Left side of a tilting cage that carries two cameras at a quadcopter's nose. Sizes (u rearward, v up) count from the tilt axis with the cage level; y is from the centre line.

- It turns in a fixed cradle of 15.03 mm radius, y 12 to 18, from 82° below to 17° above the rearward horizontal.
- Two M3 bolts with 5.7 mm heads clamp it there from inside, at 28° and 66° below. Their axes cross the tilt axis at y 16.2 and lean 5° toward the centre line on their way out. A straight 4 mm driver must reach them.
- Tilt 10° to 50°, with stops.
- Camera plate on top: underside v 9.7, u -19 to 5, M3 bolts at u -15 and 1, y 12.
- Crossbar at (-22.2, -18.1): a 4.4 mm spigot ends at y 12.2, with a 1 mm camera arm against the brace at y 11.5. M3 bolt from outside.
- Half of a 100 N knock on the nose.
- 1,500 a year.

This piece hits the ground first, so it should bend before it cracks. I mill it from 10 mm plate in grade 2 titanium, as an open hoop that ends in a circular band.

The band has a 15 mm outer radius to bed in the cradle. One slot takes both clamp bolts. The bolts' centres use 78° of it, the 38° between them plus 40° of tilt, and its ends are the stops. The slot weakens the band, so I keep 1.9 to 3 mm of thickness and add a flange of 16.5 mm radius, which also guides the cage 0.1 mm from the cradle's side. The heads run in a dished track that fits their lean. With 100 N on the nose, shared by both sides, I estimate 200 MPa, against a yield of 275.

The hoop's outer face stands back to y 14.7, so the driver passes outside it. The top rail is 3 mm deep for one diameter of thread, with a lip at each end of the plate. A recess 1 mm deep pilots the crossbar without bottoming.

The model, in FreeCAD:

```python
"""Left brace, drawn on its side about the tilt axis: x is u, y is v, and z is the distance from the centre line, which the brief calls y."""

import math
import FreeCAD as App
import Part
from FreeCAD import Vector


def polar(radius, degrees):
    return radius * math.cos(math.radians(degrees)), radius * math.sin(math.radians(degrees))


M3 = 3
M3_CLEAR = 3.2
ANCHOR_Y, ANCHOR_W = 15, 6
LIP_GAP = 0.2  # between a routed edge and the metal lip that shields it
TILT_MIN = 10
TILT_MAX = 50
BAND_IN = 12
BAND_OUT = 15
TILT_BOLTS = (-66, -28)
BOLT_LEAN, LEAN_R = 5, 13.8
LEAN_Z = ANCHOR_Y + LEAN_R * math.tan(math.radians(BOLT_LEAN))  # where their axes meet the tilt axis
BALL_R, TRACK_SLOPES, TRACK_SPAN, TRACK_RUN_OUT = 12.9, (-14, 8), (-90, 34), 3  # slopes of the inner and the outer strip
HOOP_Z, RAIL_Z, BAND_Z = (9.3, 14.7), 11.5, (ANCHOR_Y - ANCHOR_W / 2, ANCHOR_Y + ANCHOR_W / 2)
SEAT_V, SEAT_U, LIP_H = 9.7, (-19, 5), 1.5
RAIL_T = M3
RAIL_V, RAIL_BEVEL_U = SEAT_V - RAIL_T, (-20, 4)
SEAT_BOLTS_U, SEAT_BOLTS_Z = (-15, 1), 12
CROSSBAR_AT = (-22.2, -18.1)
LIP_V = SEAT_V + LIP_H
BRACE_OUTER = [(-20.4, LIP_V, 0.5), (-28, 3.8, 3), (-30.3, -5, 25), (-30.3, -14.5, 2), (-23.6, -21.6, 3.3), (-2.5, -21.3, 5), (3.4, -17.6, 0.5),
               (*polar(BAND_OUT, -78), 1.6, BAND_OUT), (math.sqrt(BAND_OUT**2 - LIP_V**2), LIP_V, 1.5)]
BRACE_INNER = [(-22.4, RAIL_V, 4), (-26.4, 2.9, 6), (-28.5, -5.2, 23), (-28.5, -11.3, 3), (-24.8, -15.1, 2), (-20.8, -15.1, 3), (-17.8, -18.5, 2.5),
               (-2, -18.1, 2), (*polar(BAND_IN, -78), 0.5, BAND_IN), (*polar(BAND_IN, 30), 5), (8.5, 10.1, 1.6), (4.3, RAIL_V, 2)]
FLARES = [(6.3, 10, 2, 13), (-1.8, 2.6, -23, -10)]  # where the hoop widens to the band: from u, to u, between these v
FLARE_R, HOOP_BEVEL, BEVEL_TIP = 2.5, 0.7, 0.6
EYE_ROOM = 4.6  # radius that is cleared round the crossbar for the camera arm
HOOP_ZONE = [(-32, 13), (-32, -20), CROSSBAR_AT, (-20, 0), (0, 0), polar(17, 40), (13, 13)]  # the hoop is at full width inside this
FLANGE_R, FLANGE_Z, FLANGE_LEAD_IN = 16.5, (10.8, BAND_Z[0] - 0.1), 0.3
FLANGE_ZONE = [(0, 0, 0), (*polar(BAND_OUT, -76), 0), (25, -17, 0), (25, 2, 0), (*polar(BAND_OUT - 0.3, 44), 0)]
SLOT_SPAN = (TILT_BOLTS[0] + TILT_MIN, TILT_BOLTS[1] + TILT_MAX)  # travel of the bolts along the band
SLOT_AIM = sum(SLOT_SPAN) / 2
SLOT_L = 2 * BAND_OUT * math.sin(math.radians(SLOT_SPAN[1] - SLOT_AIM) + math.asin(M3 / 2 / BAND_OUT))
SLOT_W, SLOT_R = 3.4, 1.1
RECESS_D = 4.5
RECESS_DEPTH = 1
RECESS_LEAD_IN = 0.2

ORIGIN, X_AXIS, Z_AXIS = Vector(0, 0, 0), Vector(1, 0, 0), Vector(0, 0, 1)


def left(v):
    return Vector(-v.y, v.x, 0)


def on_circle(centre, radius, towards):
    return centre + (towards - centre).normalize() * radius


def rounding(corner, radius, before, after):
    """Start, middle and end of the arc that rounds a corner between two lines, or between a line and an arc."""
    heading_in, heading_out = before[1], after[0]
    offset = math.copysign(radius, heading_in.cross(heading_out).z)  # positive where the outline turns left
    arc = before[2] or after[2]
    if arc:
        heading = heading_out if before[2] else heading_in
        middle, arc_radius = arc
        start = corner + left(heading) * offset - middle
        along = start.dot(heading)
        root = math.sqrt(along**2 - start.dot(start) + (arc_radius - offset) ** 2)
        centre = middle + start + heading * min(-along - root, -along + root, key=abs)
    else:
        a, b = left(heading_in), left(heading_out)
        centre = corner + (a + b) * (offset / (1 + a.dot(b)))
    first = on_circle(*before[2], centre) if before[2] else centre - left(heading_in) * offset
    last = on_circle(*after[2], centre) if after[2] else centre - left(heading_out) * offset
    return first, on_circle(centre, radius, corner), last


def outline(corners, z, height):
    """A prism through the corners, each rounded to its radius."""
    points = [Vector(corner[0], corner[1], z) for corner in corners]
    sides = []  # heading at the start, heading at the end, and centre and radius of an arc
    for here, a, b in zip(corners, points, points[1:] + points[:1]):
        chord = b - a
        if len(here) > 3:
            centre = (a + b) * 0.5 + left(chord).normalize() * math.sqrt(here[3] ** 2 - chord.Length**2 / 4)
            sides.append((left(a - centre).normalize(), left(b - centre).normalize(), (centre, here[3])))
        else:
            heading = chord.normalize()
            sides.append((heading, heading, None))
    bends = []
    for i, point in enumerate(points):
        radius = corners[i][2]
        bends.append(rounding(point, radius, sides[i - 1], sides[i]) if radius else (point, point, point))
    edges = []
    for corner, side, bend, following in zip(corners, sides, bends, bends[1:] + bends[:1]):
        if corner[2]:
            edges.append(Part.Arc(*bend).toShape())
        a, b = bend[2], following[0]
        if side[2]:
            edges.append(Part.Arc(a, on_circle(*side[2], (a + b) * 0.5), b).toShape())
        else:
            edges.append(Part.LineSegment(a, b).toShape())
    return Part.Face(Part.Wire(edges)).extrude(Vector(0, 0, height))


def flare_corners(start, end):
    """The room beside a flare, seen from above: x along the brace, y across the frame."""
    slope = (BAND_Z[1] - HOOP_Z[1]) / (end - start)
    return [(-35, HOOP_Z[1], 0), (start, HOOP_Z[1], FLARE_R), (end + 1, BAND_Z[1] + slope, 0), (-35, BAND_Z[1] + slope, 0)]


def hoop_zone():
    height = BAND_Z[0] - HOOP_Z[0]
    zone = outline([(*corner, 0) for corner in HOOP_ZONE], HOOP_Z[0], height)
    return zone.cut(Part.makeCylinder(EYE_ROOM, height, Vector(*CROSSBAR_AT, HOOP_Z[0])))


def track_radius(slope, z):
    return BALL_R / math.cos(math.radians(slope)) - (z - LEAN_Z) * math.tan(math.radians(slope))


def track_profile():
    """Radius and z of the heads' track: at the band's inner face, at the bottom of the dish and at the outer face."""
    inner, outer = TRACK_SLOPES
    bottom = LEAN_Z + BALL_R * math.sin(math.radians(outer + inner) / 2) / math.cos(math.radians(outer - inner) / 2)
    return [(track_radius(inner, FLANGE_Z[0]), FLANGE_Z[0]), (track_radius(inner, bottom), bottom), (track_radius(outer, BAND_Z[1]), BAND_Z[1])]


def radial_face(points):
    """A face through points given as x and z."""
    return Part.Face(Part.makePolygon([Vector(x, 0, z) for x, z in points + points[:1]]))


def band_flange(opening):
    """The band's inner side, with the flange that runs beside the cradle."""
    # drawn on the -x side, which keeps the seam out of the flange
    profile = radial_face([(0, FLANGE_Z[0]), (-FLANGE_R, FLANGE_Z[0]), (-FLANGE_R, FLANGE_Z[1] - FLANGE_LEAD_IN),
                           (-FLANGE_R + FLANGE_LEAD_IN, FLANGE_Z[1]), (-BAND_OUT, FLANGE_Z[1]), (-BAND_OUT, BAND_Z[0]), (0, BAND_Z[0])])
    zone = outline(FLANGE_ZONE, HOOP_Z[0], BAND_Z[1] - HOOP_Z[0]).cut(opening)
    return profile.revolve(ORIGIN, Z_AXIS, 360).common(zone)


opening = outline(BRACE_INNER, HOOP_Z[0], BAND_Z[1] - HOOP_Z[0])
brace = outline(BRACE_OUTER, HOOP_Z[0], BAND_Z[1] - HOOP_Z[0]).cut(opening)

# outer side: the hoop stands back from the band, and flares out to it at both ends
for start, end, low, high in FLARES:
    brace = brace.cut(outline(flare_corners(start, end), -high, high - low).rotated(ORIGIN, X_AXIS, 90))
brace = brace.cut(Part.makeBox(25, 40, 5, Vector(-35, -25, HOOP_Z[1])))

# inner side: only nose and top rail keep the full width
zone = hoop_zone()
brace = brace.cut(Part.makeBox(80, 60, RAIL_Z - HOOP_Z[0], Vector(-40, -30, HOOP_Z[0])).cut(zone))
brace = brace.cut(Part.makeBox(40, 60, BAND_Z[0] - RAIL_Z, Vector(CROSSBAR_AT[0] + EYE_ROOM, -30, RAIL_Z)).cut(zone))
brace = brace.fuse(band_flange(opening)).removeSplitter()

# bevels on the hoop's inner edge, and along the outside of the top rail
brace = brace.makeChamfer(HOOP_BEVEL, [e for e in brace.Edges if e.BoundBox.ZMax < HOOP_Z[0] + 0.1
                                       and opening.distToShape(Part.Vertex(e.discretize(3)[1]))[0] < 0.01])
bevel_v, bevel_z = RAIL_V - BEVEL_TIP, HOOP_Z[1] - HOOP_BEVEL
bevel_r = BEVEL_TIP + HOOP_BEVEL
bevel = Part.Face(Part.makePolygon([Vector(RAIL_BEVEL_U[0], v, z) for v, z in [
    (bevel_v - BEVEL_TIP, bevel_z), (bevel_v + BEVEL_TIP, bevel_z), (bevel_v + bevel_r, HOOP_Z[1]),
    (bevel_v - bevel_r, HOOP_Z[1]), (bevel_v - BEVEL_TIP, bevel_z)]])).extrude(Vector(RAIL_BEVEL_U[1] - RAIL_BEVEL_U[0], 0, 0))
bevel_ends = []
for u, turn in zip(RAIL_BEVEL_U, (90, -90)):
    tip = Vector(u, bevel_v, bevel_z)
    bevel_ends.append(Part.makeCone(BEVEL_TIP, bevel_r, HOOP_BEVEL, tip, Z_AXIS, 180).rotated(tip, Z_AXIS, turn))
brace = brace.cut(bevel.fuse(bevel_ends))

# seat of the action camera plate, between two lips
brace = brace.cut(Part.makeBox(SEAT_U[1] - SEAT_U[0] + 2 * LIP_GAP, 2 * LIP_H, 10, Vector(SEAT_U[0] - LIP_GAP, SEAT_V, SEAT_BOLTS_Z - 5)))
for u in SEAT_BOLTS_U:
    brace = brace.cut(Part.makeCylinder(M3 / 2, RAIL_T + 1, Vector(u, SEAT_V, SEAT_BOLTS_Z), Vector(0, -1, 0)))

# dished track of the bolts' heads, which runs out at its upper end
profile = track_profile()
middle = profile[1][0] - TRACK_RUN_OUT
section = radial_face([(middle, FLANGE_Z[0]), *profile, (middle, BAND_Z[1])])
brace = brace.cut(section.rotated(ORIGIN, Z_AXIS, TRACK_SPAN[0]).revolve(ORIGIN, Z_AXIS, TRACK_SPAN[1] - TRACK_SPAN[0]))
brace = brace.cut(section.rotated(ORIGIN, Z_AXIS, TRACK_SPAN[1]).revolve(Vector(*polar(middle, TRACK_SPAN[1]), 0), Z_AXIS, 90))

# tilt slot, whose ends are the stops
slot = Part.makeBox(BAND_OUT, SLOT_L, SLOT_W, Vector(BAND_IN / 3, -SLOT_L / 2, ANCHOR_Y - SLOT_W / 2))
slot = slot.makeFillet(SLOT_R, [e for e in slot.Edges if abs(e.Length - BAND_OUT) < 1e-4])
brace = brace.cut(slot.rotated(ORIGIN, Z_AXIS, SLOT_AIM))

# crossbar screw, with a recess that has a lead-in
crossbar = Vector(*CROSSBAR_AT, RAIL_Z)
brace = brace.cut(Part.makeCylinder(M3_CLEAR / 2, BAND_Z[1] - RAIL_Z, crossbar))
brace = brace.cut(Part.makeCylinder(RECESS_D / 2, RECESS_DEPTH, crossbar))
brace = brace.cut(Part.makeCone(RECESS_D / 2 + RECESS_LEAD_IN, RECESS_D / 2 - RECESS_LEAD_IN, 2 * RECESS_LEAD_IN, crossbar))

result = brace.removeSplitter()
Part.show(result)
```
